A relay's test lever works its 250 V contacts through a sliding part beneath. Datum: the guide's axis at the resting cam's underside; X forward, Z up, mm.

- Guide: a slot 1.8 wide, Y -1.8 to 2.7, crossed by a groove, X 2.8, Y 1.8. Both open downward and end at Z -5, beyond Y 0.5 at -7.5.
- The cam touches from Y 1.8 to -0.75, drives 1.5 down and locks at 1.35.
- It presses a sprung ledge at Z -13.1, X -0.7 to 1.0, Y -1.7 to 0.9. This yields 0.27, then stops hard; seating takes about 2.9 N. At rest it is unloaded.
- Room below Z -9.2: X -0.7 to 1.5, Y up to 9.4.
- Travel ends at 1.6; a wall top lies at Z -16, X 0.2 to 1.2.
- Hand force under 10 N; locked all day in damp 40 °C air.
- 500,000 a year.

The lever locks 1.35 mm down, but the ledge stops after 0.27 mm. With a 0.1 mm gap at rest, 1.35 - 0.1 - 0.27 leaves up to 1 mm to absorb, so the lower end is a hairpin that closes. Its legs are 1.7 mm deep at the bow, where bending is greatest, and thinner toward their ends. I estimate 5 N per mm, so up to 5 N when locked, to be tested. At the bow, 5.6 mm from the toe's line, that makes 5 × 5.6 / (1.6 × 1.7² / 6) = 36 MPa. Polycarbonate yields only at about 60 MPa, but 15 to 20 MPa is the usual limit for a lasting load, so a foot left locked will slacken and take some set. Before the mould is cut, samples must be locked for days in damp 40 °C air and still press with more than the 2.9 N that seats the ledge.

The round toe lies in line with the guide in Y, so its load doesn't tip the stub. The stub has 0.15 and 0.1 mm of play at the groove's top. The head reaches Y 2.35, as the cam first lands at 1.8, beyond the stub. A heel 1.6 mm above the wall ends the travel.

I mould it in flame-retardant polycarbonate, as nylon would soften in damp air. The foot is 1.6 mm thick to fit the room in X, and the mould needs no slides.

The part in CadQuery (millimetres):

```python
"""Tappet. A stub in the guide; origin on its top face, under the lever's pivot."""

import cadquery as cq

BLADE_L = 6.4
BASE_T = 4.2
DECK = BLADE_L + BASE_T
MAGNET_X, CORE_Z = -10.5, 23.3
YOKE_L = 15
YOKE_H = 10
HINGE_X, HINGE_Z, STROKE = MAGNET_X + YOKE_L, CORE_Z + YOKE_H, 2.2
AT_REST = cq.Location((HINGE_X, 0, HINGE_Z), (0, 1, 0), -STROKE)
CARRIER_BOTTOM = -8.4
LEDGE_X = 7
LEDGE_T = 1.2
LEDGE_Z = CARRIER_BOTTOM + LEDGE_T
BARRIER_H = 12.9
PIVOT_Z = 40.5
LEVER_T = 1.6
TRUNNION_D = 1.7
TRUNNION_L = 2.65
CAM_H = 1
CAM_HEEL = 1.25
TOE_GAP, LOCK_DROP, TAPPET_TRAVEL = 0.1, 1.35, 1.6
TOE_R, FOOT_T, FOOT_REACH, LEG_ROOT, LEG_TIP, BOW_T, BOW_R, HEEL_W = 0.5, 1.6, 7.8, 1.7, 1, 2.2, 0.7, 1.2
TOE_Z = (AT_REST * cq.Location((LEDGE_X, 0, LEDGE_Z))).toTuple()[0][2] + TOE_GAP
GUIDE_Z = 32
TAPPET_Z = PIVOT_Z - CAM_H


def outline(corners):
    """A face from its corners (u, v, radius)."""
    points = [(u, v) for u, v, _ in corners]
    face = cq.Sketch().polygon(points + points[:1])
    for u, v, radius in corners:
        if radius:
            face = face.reset().vertices(cq.selectors.NearestToPointSelector((u, v, 0))).fillet(radius)
    return face.reset()


half, far = TRUNNION_D / 2, CAM_H + LOCK_DROP
guided, toe, heel = (z - TAPPET_Z for z in (GUIDE_Z + 0.3, TOE_Z, DECK + BARRIER_H + TAPPET_TRAVEL))
top, sole, bow = guided - 0.6, toe + 0.4, FOOT_REACH - BOW_T

stem = cq.Workplane("XY", origin=(0, 0, guided)).box(TRUNNION_L, TRUNNION_D, -guided, centered=(True, True, False))

head = (
    cq.Workplane("YZ")
    .placeSketch(outline([(-CAM_HEEL, 0, 0.1), (-CAM_HEEL, -0.8, 0), (-half, -1.2, 0), (half, -1.8, 0), (far, -0.8, 0.2), (far, 0, 0.1)]))
    .extrude(LEVER_T / 2, both=True)
)

# hairpin foot: its toe, in line with the guide, presses the sprung ledge, which also lifts it back
hairpin = (
    outline([(-half, guided, 0), (-half, top - LEG_TIP, 0.3), (bow, top - LEG_ROOT, BOW_R), (bow, sole + LEG_ROOT, BOW_R),
             (0, toe + 2 * TOE_R, 0), (0, sole, 0), (FOOT_REACH - HEEL_W, sole, BOW_R), (FOOT_REACH - HEEL_W, heel, 0.2),
             (FOOT_REACH, heel, 0.2), (FOOT_REACH, top, BOW_T), (half, top, 0.3), (half, guided, 0)])
    .push([(0, toe + TOE_R)])
    .circle(TOE_R)
    .reset()
    .clean()
)
foot = cq.Workplane("YZ", origin=(TRUNNION_L / 2, 0, 0)).placeSketch(hairpin).extrude(-FOOT_T)

result = stem.union(head).union(foot)
```
